Lower shell of the control box in a car-charging cable. It carries the mains board, anchors both leads and lies in rain at -25 to +40 °C. 20,000 a year. In mm from the underside, below the middle of the 225x93 outline:

Cover: at z=45, outline 225x93, but 81 wide beyond x=-86; corners R29 there, R35 opposite. Its tongue, 1.5 wide and 1.2 high, runs 2 inside the outline and presses a 1.8 cord. 3.5 mm screws enter it at (±94,±24) and (10,±37), with 1.2 O-rings at the seam.

Board: 160x83, underside z=13, holes at (±74,±35), (-3,-37), (23,37), slotted 14 wide at the middle cover screws. Its terminals are centred at (±52,2.5).

Leads: axes z=25, 14 across at +x, 16 at -x. On each, an M24x1.5 gland screw, flange 29, reaches 8.8 in and squeezes a 22x6 seal by 0.8. A clamp bar at x=±88.5, screws 23 apart, arch 6 above its ears, bites 1.6 and holds 100 N.

This is a tub that has to stay dry while two leads pull at it. I mould it in PC-ABS V0, which is tough in the cold and flame retardant around mains parts.

The rim is 4 mm thick, so a 2.2 mm groove leaves 0.9 mm on each side. The groove is 2.6 mm deep. The tongue leaves the cord 1.4 mm, a 22% squeeze, and the rims meet to stop it there. The cover screws rise through wells from below. Seats 0.9 mm deep squeeze their O-rings by 25%, so water in a well stays out of the box.

Each seal's seat lies 14 mm behind the gland's flange: 14 - 8.8 leaves the 6 mm seal 5.2 mm. The clamp bosses end at z = 24.4 under the 14 mm lead and 25.4 under the 16 mm one, so one bar bites 1.6 mm into either. Short ribs carry the 100 N from these bosses into the gland housing.

The model, in build123d:

```python
"""Base."""

import math
from functools import cache
from build123d import *

DRAFT = 0.7  # of bores, bosses and ties; the ribs at the clamps have 0.5
SUPPLY_D, VEHICLE_D = 14, 16  # jackets of the leads
PILOT = 2.35
BOSS_D = 6.2
BOX_L = 225
BOX_W = 93
BOX_R = 29
BAND = 6
BAND_X = -86
BAND_R = 4
SEAM = 45
SHELL_DRAFT = 1.5
FOOT_R = 11
WALL, RIM = 2.8, 4
GROOVE_W = 2.2
GROOVE_H = 2.6
CASE_SCREWS = [(x, s * y) for x, y in ((-94, 24), (10, 37), (94, 24)) for s in (-1, 1)]
CASE_SEAT = SEAM - 5  # under the heads of the case screws
CASE_RING_D, CASE_RING_H = 6.4, 0.9  # seat of each screw's O-ring
ENTRY_Z = 25
ENTRY_D = 31
ENTRY_SINK = 2
GLAND_M = 24
GLAND_THREAD = 8.5
GLAND_SEAT = 14
GLAND_BORE = 17
SEAL_D = 22
CLAMP_X = 88.5
CLAMP_W = 7
CLAMP_PITCH = 23
CLAMP_ARCH = 6
CLAMP_BITE = 1.6
POWER_Z = 13
POWER_SCREWS = [(x, y) for x in (-74, 74) for y in (-35, 35)] + [(-3, -37), (23, 37)]
LANE_Y = 2.5
TERMINAL_X = 52


def lean(height, angle=DRAFT):
    return abs(height) * math.tan(math.radians(angle))


def turned(*points):
    """A solid of revolution about z, from (diameter, z) points."""
    with BuildPart() as part:
        with BuildSketch(Plane.XZ):
            Polygon(*[(d / 2, z) for d, z in points], align=None)
        revolve(axis=Axis.Z)
    return part.part


def post(d, tip, root):
    """A drafted boss or core pin: d across at z = tip, wider at z = root."""
    return turned((0, tip), (d, tip), (d + 2 * lean(root - tip), root), (0, root))


def plan(inset, band):
    """Outline of the box's body, or of its band, at the seam."""
    grow = BAND if band else 0
    with BuildSketch() as outline:
        with Locations(((grow - BAND) / 2, 0)):
            RectangleRounded(BOX_L - BAND + grow - 2 * inset, BOX_W - 2 * (BAND - grow + inset), BOX_R + grow - inset)
    return outline.sketch


def end_band(band, inset, draft):
    """Ends the band near the vehicle end, with a rounded edge."""
    with BuildPart() as part:
        add(band)
        split(bisect_by=Plane(Pos(BAND_X + inset, 0, SEAM) * Rot(Y=draft) * Plane.YZ.location))
        if inset < BAND_R:
            fillet([e for e in part.faces().sort_by(Axis.X)[0].edges() if abs(e.center().Z - SEAM) > 0.1], BAND_R - inset)
    return part.part


def band_plan(inset):
    with BuildSketch() as outline:
        add(plan(inset, True))
        with Locations((-BOX_L / 4, 0)):
            Rectangle(BOX_L / 2, BOX_W - 2 * inset)
    return outline.sketch


@cache
def seam_line(inset):
    """The area inside a line that follows the seam at that inset."""
    with BuildSketch() as area:
        add(band_plan(0))
        split(bisect_by=Plane.YZ.offset(BAND_X))
        fillet(area.vertices().group_by(Axis.X)[0], BAND_R)
        add(plan(0, False))
        offset(amount=-inset)
    return area.sketch


def seam_strip(width, z, height):
    with BuildPart() as strip:
        with BuildSketch(Plane.XY.offset(z)):
            add(seam_line((RIM - width) / 2))
            add(seam_line((RIM + width) / 2), mode=Mode.SUBTRACT)
        extrude(amount=height)
    return strip.part


def tub(inside):
    inset, floor, draft = (RIM, WALL, 0.6) if inside else (0, 0, SHELL_DRAFT)
    solids = []
    for outline, depth in ((plan(inset, False), SEAM - floor), (band_plan(inset), SEAM - floor - 1)):
        with BuildPart() as part:
            extrude(Pos(Z=SEAM) * outline, -depth, taper=draft)
            fillet(part.faces().sort_by(Axis.Z)[0].edges(), FOOT_R - floor)
        solids.append(part.part)
    return solids[0] + end_band(solids[1], inset, -DRAFT)


def entry(side):
    """Frame of a cable entry: origin on the floor of its recess, z into the box, y up. side: 1 supply, -1 vehicle."""
    return Plane((side * (BOX_L / 2 - ENTRY_SINK), 0, ENTRY_Z), x_dir=(0, -side, 0), z_dir=(-side, 0, 0)).location


def clamp_seat(d):
    """Height of the clamp bar's ears over the axis of a lead d across."""
    return d / 2 - CLAMP_BITE - CLAMP_ARCH


def cradle(d, depth):
    """Two bosses and a saddle rib for a lead that runs along x through the origin."""
    top = clamp_seat(d)
    with BuildPart() as part:
        with BuildSketch(Plane.XY.offset(top)):
            Rectangle(1.8, CLAMP_PITCH)
        extrude(amount=-depth, taper=-0.5)
        Cylinder(d / 2 + 0.1, CLAMP_W, rotation=(0, 90, 0), mode=Mode.SUBTRACT)
        with GridLocations(0, CLAMP_PITCH, 1, 2):
            add(post(BOSS_D, top, top - depth))
            add(post(PILOT, top - 10, top), mode=Mode.SUBTRACT)
    return part.part


LEADS = {1: SUPPLY_D, -1: VEHICLE_D}


@cache
def make_base():
    with BuildPart() as room:
        add(tub(True))
        for side, d in LEADS.items():
            add(entry(side) * gland_housing(), mode=Mode.SUBTRACT)
            add(Pos(side * CLAMP_X, 0, ENTRY_Z) * cradle(d, ENTRY_Z - 1), mode=Mode.SUBTRACT)
            with BuildSketch(Plane.XY.offset(ENTRY_Z + clamp_seat(d) - 1)):  # ribs lead a pull from the clamp's bosses into the gland housing
                with Locations(*[(side * (CLAMP_X + 4.8), s * CLAMP_PITCH / 2) for s in (-1, 1)]):
                    Rectangle(4.6, 1.8)
            extrude(amount=-ENTRY_Z, taper=-0.5, mode=Mode.SUBTRACT)
        with Locations(*CASE_SCREWS):
            add(post(11.6, SEAM, 0), mode=Mode.SUBTRACT)
        with BuildSketch(Plane.XY.offset(SEAM)):  # ties the middle posts to the walls
            with Locations(*[(x, y + math.copysign(5, y)) for x, y in CASE_SCREWS[2:4]]):
                Rectangle(9, 6)
        extrude(amount=-SEAM, taper=-DRAFT, mode=Mode.SUBTRACT)
        with Locations(*POWER_SCREWS):
            add(post(BOSS_D, POWER_Z, 0), mode=Mode.SUBTRACT)
        with Locations(*[(side * (TERMINAL_X - 3), LANE_Y) for side in LEADS]):  # props under the terminals
            add(post(3, POWER_Z, 0), mode=Mode.SUBTRACT)
    with BuildPart() as base:
        add(tub(False))
        add(room.part, mode=Mode.SUBTRACT)
        add(seam_strip(GROOVE_W, SEAM - GROOVE_H, GROOVE_H), mode=Mode.SUBTRACT)
        with Locations(*CASE_SCREWS):  # screw well, and the seat of its O-ring
            add(post(7.2, CASE_SEAT, -1), mode=Mode.SUBTRACT)
            add(turned((0, CASE_SEAT), (3.8, CASE_SEAT), (3.9, SEAM - CASE_RING_H), (CASE_RING_D, SEAM - CASE_RING_H), (CASE_RING_D, SEAM), (0, SEAM)), mode=Mode.SUBTRACT)
        with Locations(*POWER_SCREWS):
            add(post(PILOT, WALL + 1, POWER_Z), mode=Mode.SUBTRACT)
        for side in LEADS:
            add(entry(side) * gland_bore(), mode=Mode.SUBTRACT)
            with BuildSketch(Plane.XY.offset(-1)):  # cores the gland housing out from below
                with Locations((side * (BOX_L / 2 - ENTRY_SINK - GLAND_SEAT / 2 - 1.2), 0)):
                    RectangleRounded(GLAND_SEAT - 3, GLAND_M + 0.6, 1)
            pocket = extrude(amount=ENTRY_Z - 6, taper=DRAFT, mode=Mode.PRIVATE)
            add(pocket - entry(side) * Cylinder(GLAND_M / 2 + WALL, 4 * GLAND_SEAT, mode=Mode.PRIVATE), mode=Mode.SUBTRACT)
    return base.part


def gland_housing():
    """An arch that stands on the floor, in the frame of an entry."""
    with BuildPart() as housing:
        with BuildSketch():
            Circle(GLAND_M / 2 + WALL)
            Trapezoid(GLAND_M + 2 * (WALL + lean(ENTRY_Z)), ENTRY_Z, 90 - DRAFT, align=(Align.CENTER, Align.MAX))
        extrude(amount=GLAND_SEAT + 3)
        split(bisect_by=Plane(Pos(Z=GLAND_SEAT + 2) * Rot(X=-DRAFT)), keep=Keep.BOTTOM)
    return housing.part


def gland_bore():
    """Recess, M24 x 1.5 thread, seat of the seal and hole for the lead."""
    return turned((0, -5), (ENTRY_D + 1, -5), (ENTRY_D, 0), (GLAND_M, 0), (GLAND_M, GLAND_THREAD), (GLAND_M - 1.5, GLAND_THREAD), (SEAL_D + 0.1, GLAND_SEAT),
                  (GLAND_BORE, GLAND_SEAT), (GLAND_BORE - 0.1, GLAND_SEAT + 3), (0, GLAND_SEAT + 3))


result = make_base()
```
